An angle sensor has to face the end of the hip drive's input shaft, with a belt running round the only place to stand. This bracket holds it.

Origin: shaft axis, on the drive plate's inner face; y toward the motor, heights away from the plate.

The plate offers M3 threads at (±7, 42) and 3 mm dowels at (±15, 42), 5 proud. The sensor board, 36 wide, spans y = −17 to 14. Its face away from the plate lies at height 26.6, with M2.5 screws at (±14, 0), and must be centred on the shaft.

Keep clear of:
- the pulley, radius 28, at heights 6 to 14
- the belt, 22 to either side at y = 47
- a disc of radius 30 about y = 80.5
- a pivot on the axis, with a clip 20 across, from height 28.7 up
- the case, at height 34.

Only the board's weight loads it. 400 a year.

The bracket stands inside the belt's loop and reaches back over the pulley. Its post is 38 × 10 mm at y = 37 to 47. That leaves about 3 mm to the belt and 3.5 to the disc.

From the post's end a fork, 5 mm thick, runs to the shaft. Its two arms pass either side of the pivot's clip: the gap is 22.4, so 1.2 mm stay free on each side. The board lies on the arms' inner face, over the shaft's end.

Centring matters more than strength. Two dowels place the foot, and their holes are cut in the same set-up as the board's threads, so errors don't add up. The M3 heads sit in deep wells, 15.5 mm from the foot, which lets ordinary 20 mm screws reach the plate.

Acetal mills cleanly, doesn't disturb the magnet and insulates the board. At 400 a year, milling saves a mould.

The model, in build123d:

```python
"""Encoder bracket. A post inside the belt's loop, with a fork that holds the hip encoder under the large pulley; two dowels centre it on the shaft.

Z points toward the plate, whose inner face is at z = -5: a height h in the brief is z = -5 - h here."""

from math import radians, tan
from build123d import *

LEFT, RIGHT = SIDES = (-1, 1)
CLEAR = {2.5: 2.9, 3: 3.4, 4: 4.5, 5: 5.5}
PCB = 1.6
PRESS = 0.02
PLATE = 5
ENCODER_SCREW = 14
HIP_ENCODER_Z = -30
BRACKET_SCREW, BRACKET_POST, BRACKET_ARM, BRACKET_GAP, BRACKET_TIP, BRACKET_SEAT, BRACKET_WELL = (7, 42), (38, 10), 5, (22.4, 30), -4, 15.5, 6.2
BRACKET_PIN = 15
BRACKET_PIN_D = 3
BRACKET_PIN_DEPTH = 6


def level(z, down=False):
    return Plane((0, 0, z), x_dir=(1, 0, 0), z_dir=(0, 0, -1 if down else 1))


def rounded(points):
    """A polygon through (x, y) or (x, y, corner radius)."""
    with BuildSketch() as shape:
        with BuildLine():
            Polyline([p[:2] for p in points], close=True)
        make_face()
        for x, y, radius in (p for p in points if len(p) > 2):
            fillet(shape.vertices().sort_by_distance((x, y, 0))[0], radius)
    return shape.sketch


def chamfered(profile):
    """A turned profile (radius, z) or (radius, z, chamfer), with its chamfers drawn."""
    points = []
    for before, here, after in zip(profile[-1:] + profile, profile, profile[1:] + profile[:1]):
        corner = Vector(*here[:2])
        cuts = [corner + (Vector(*p[:2]) - corner).normalized() * here[2] for p in (before, after)] if len(here) > 2 else [corner]
        points += [(p.X, p.Y) for p in cuts]
    return points


def turned(profile):
    with BuildPart() as blank:
        with BuildSketch(Plane.XZ):
            add(rounded(chamfered(profile)))
        revolve(axis=Axis.Z)
    return blank.part


def pegs(places, d, start, end, draft=0):
    """Round pegs from one height to another, d across at the start and growing by the draft: bosses, or holes to subtract."""
    far = d / 2 + abs(end - start) * tan(radians(draft))
    peg = turned([(0, start), (d / 2, start), (far, end), (0, end)])
    return [Pos(x, y) * peg for x, y in places]


def strip(start, end, width, middle=0, corner=0):
    points = [(start, middle - width / 2), (end, middle - width / 2), (end, middle + width / 2), (start, middle + width / 2)]
    return rounded([(*p, corner) for p in points] if corner else points)


BRACKET_HOLES = [(s * BRACKET_SCREW[0], BRACKET_SCREW[1]) for s in SIDES]
BRACKET_PINS = [(s * BRACKET_PIN, BRACKET_SCREW[1]) for s in SIDES]
ENCODER_HOLES = [(s * ENCODER_SCREW, 0) for s in SIDES]


def bracket_post():
    width, depth = BRACKET_POST
    return strip(-width / 2, width / 2, depth, BRACKET_SCREW[1], 3)


def bracket_fork():
    (width, depth), (gap, root) = BRACKET_POST, BRACKET_GAP
    half = [(gap / 2, root, 6), (gap / 2, BRACKET_TIP, 3), (width / 2, BRACKET_TIP, 3), (width / 2, BRACKET_SCREW[1] + depth / 2, 3)]
    return rounded(half + [(-p[0], *p[1:]) for p in reversed(half)])


top = HIP_ENCODER_Z - PCB
with BuildPart() as bracket:
    for outline, height in ((bracket_post(), -PLATE - top), (bracket_fork(), -BRACKET_ARM)):
        with BuildSketch(level(top)):
            add(outline)
        extrude(amount=height, dir=(0, 0, 1))
    add(pegs(BRACKET_HOLES, CLEAR[3], top, -PLATE) + pegs(BRACKET_HOLES, BRACKET_WELL, top - BRACKET_ARM, -PLATE - BRACKET_SEAT), mode=Mode.SUBTRACT)
    seat, drilled = -PLATE - BRACKET_PIN_DEPTH, BRACKET_PIN_D - 0.2
    add(pegs(BRACKET_PINS, BRACKET_PIN_D + PRESS, seat, -PLATE) + pegs(BRACKET_PINS, drilled, seat - 1, seat), mode=Mode.SUBTRACT)
    with Locations(*ENCODER_HOLES):
        Hole(2.5 / 2)

result = bracket.part
```
